A thumb-operated catch locks the swinging nose of a pipette controller. Datum is the pivot centre; x runs back, z up, y sideways, in mm.
- Nose: two cheeks, y 6.8 to 10.4 each side, rim radius 21. Each has three notches 10 degrees apart, one for each position of the nose; the one in use faces back at z 1.5. A notch is 1.8 wide at the rim, flanks closing 8 degrees a side, 2.6 deep.
- Lock load: 39 N up or down per notch, without play.
- Body ribs at x 20.8 can take that load, from y 11.1 to 14.4, in slots 3.1 high centred at z 1.5.
- A 4 mm hose runs back between the cheeks.
- Roof window: 15 x 8.4, centred at x 38.5, under-face at z 14.1; it stays covered at all times.
- Travel: 3.2 back.
- Spring: 3.6 outside, 0.45 wire, z 10.9, far end at x 63, 13.1 long when locked, 2.9 to 5.5 N.
- 20,000 a year; ethanol wipes.

Play is what the user would feel, so each nub has the notch's own 8-degree flanks and stops 0.5 mm short of its floor. The spring wedges the flanks together, and wear is taken up. The nubs engage 2.1 mm, so 3.2 mm of travel frees them by 1.1 mm.

The 39 N should not climb through the part to the roof. Beside each nub runs a runner 3.08 mm high, which slides in the body rib and hands the load over right there. Two legs join nubs and runners to the top and leave 12.8 mm between them for the hose.

The runners can't quite meet the call for no play, since they have to slide. In slots 3.1 mm high, runners of 3 mm could move 0.1 mm, which is 0.3 mm at the nose's tip, 63 mm from the pivot. At 3.08 mm they can move 0.02 mm, which leaves 0.06 mm at the tip. So close a fit is seldom hit at the first go: the mould is cut for 3 mm and opened in steps until the runners only just slide.

On top, a plate 12 mm wide and 1.5 mm thick covers the window at both ends of travel, and a ribbed knob stands 4.9 mm above it. A pin of 2.76 mm grips the spring's 2.7 mm inside, so the two can be fitted as one.

Acetal slides well on the ribs. It is injection moulded without slides, parted through nubs and runners.

The part in build123d (millimetres):

```python
"""Release slider, drawn about the middle of the knob's foot, which lies at x 36.9, z 13.9 from the pivot when locked.

PIVOT and the other places along x and z count from the product's own origin, 29 ahead of the pivot and 131.5 below it.
"""

import math
from build123d import *

LEAD = 0.35  # chamfer on the plate's long upper edges
PIVOT = Vector(29, 0, 131.5)
CHEEK_IN = 6.8
CHEEK_OUT = 10.4
SECTOR = 21
NUB_UP = 1.5
NUB_IN = 2.1
NUB_FLANK = 8
RUNNER_FRONT = 45.3
RUNNER_Y = (10.9, 14)
RUNNER_HIGH = 3.08  # only just slides in the body ribs' 3.1 slots; the mould starts at 3 and is opened in steps
RELEASE_WINDOW, RELEASE_KNOB, RELEASE_TRAVEL = (67.5, 14.5, 8), (8.4, 5.4, 4.9), 3.2
RELEASE_TOP = 145.4
PLATE = 1.5
YOKE = 50.6
YOKE_BACK = 53.6
TAIL = 77.4
SPRING_Z = 142.4
RELEASE = Vector(RELEASE_WINDOW[0] - RELEASE_TRAVEL / 2, 0, RELEASE_TOP)


def turned(outline, axis=Axis.Z):
    """A body of revolution from (radius, place along the axis)."""
    with BuildPart() as body:
        with BuildSketch(Plane(axis.position, z_dir=Plane(axis.position, z_dir=axis.direction).x_dir, x_dir=axis.direction)):
            Polygon(*[(along, r) for r, along in outline], align=None)
        revolve(axis=axis)
    return body.part


def nub(deeper=0.0):
    """The release slider's tapered tooth, as (x, z) from the pivot. A notch has the same flanks and is deeper, so the spring wedges the tooth."""
    tip, root = SECTOR - NUB_IN, YOKE - PIVOT.X + 0.3
    half = lambda x: 0.6 + (x - tip) * math.tan(math.radians(NUB_FLANK))
    return [(x, NUB_UP + side * half(x)) for x, side in ((tip - deeper, -1), (root, -1), (root, 1), (tip - deeper, 1))]


def knob(long, wide, high, ribs):
    """A button with ribs across its top."""
    with BuildPart() as crests:
        with BuildSketch(Plane.XZ), Locations((0, high - 0.55)), GridLocations(1.3, 0, ribs, 1):
            Circle(0.55)
        extrude(amount=wide, both=True)
        with BuildSketch():
            SlotOverall(long - 0.4, wide - 0.4)
        extrude(amount=high + 1, mode=Mode.INTERSECT)
    with BuildPart() as body:
        with BuildSketch(Plane.XY.offset(high - 0.4)):
            SlotOverall(long, wide)
        extrude(amount=0.4 - high, taper=-3)
        add(crests.part)
    return body.part


def knob_core(long, wide, high):
    with BuildPart() as body:
        with BuildSketch(Plane.XY.offset(-PLATE)):
            SlotOverall(long - 2.8, wide - 2.6)
        extrude(amount=high + PLATE - 2, taper=2)
    return body.part


yoke, tail, pivot = (YOKE + YOKE_BACK) / 2 - RELEASE.X, TAIL - RELEASE.X, PIVOT - RELEASE
wide, hips = RELEASE_WINDOW[2] + 4, -PLATE - 2.2
leg = CHEEK_OUT - CHEEK_IN + 0.4
middle, (inner, outer) = CHEEK_OUT - leg / 2, RUNNER_Y
front, heel, back = (x - RELEASE.X for x in (RUNNER_FRONT, YOKE + 0.1, YOKE_BACK - 0.2))
with BuildPart() as slider:
    with BuildSketch(), Locations((yoke, 0)):
        Rectangle(tail + PLATE - yoke, wide, align=(Align.MIN, Align.CENTER))
    extrude(amount=-PLATE)
    chamfer(slider.edges().filter_by(Axis.X).group_by(Axis.Z)[-1], LEAD)
    add(knob(*RELEASE_KNOB, 6))
    add(knob_core(*RELEASE_KNOB), mode=Mode.SUBTRACT)
    with BuildSketch(Plane.XY.offset(hips)), Locations((yoke, 0)):  # yoke, legs, runners and nubs
        Rectangle(YOKE_BACK - YOKE, 2 * CHEEK_OUT)
    extrude(amount=3)
    with BuildPart(mode=Mode.PRIVATE) as side:
        for z, draft in ((hips, 0), (pivot.Z + NUB_UP - RUNNER_HIGH / 2, 0.1)):
            with BuildSketch(Plane.XY.offset(z)), Locations((yoke - draft, middle + draft)):
                Rectangle(YOKE_BACK - YOKE, leg)
        loft()
        with BuildSketch(Plane.XY.offset(pivot.Z + NUB_UP)):
            Polygon((front, inner), (heel, inner), (heel, middle), (back, middle), (back, outer), (front, outer), align=None)
        extrude(amount=RUNNER_HIGH / 2, both=True)
        with BuildSketch(Plane.XZ.offset(-inner)), Locations((pivot.X, pivot.Z)):
            Polygon(*nub(), align=None)
        extrude(amount=inner - CHEEK_IN, dir=(0, -1, 0))
    add([side.part, side.part.mirror(Plane.XZ)])
    with Locations((tail + PLATE / 2, 0, -PLATE - 1.5)):  # spring seat
        Box(PLATE, wide, 3)
    add(turned([(0, tail + 1), (1.38, tail + 1), (1.38, tail + 2.5), (1.1, tail + 4.5), (0, tail + 4.5)], Axis((0, 0, SPRING_Z - RELEASE_TOP), (1, 0, 0))))

result = slider.part
```
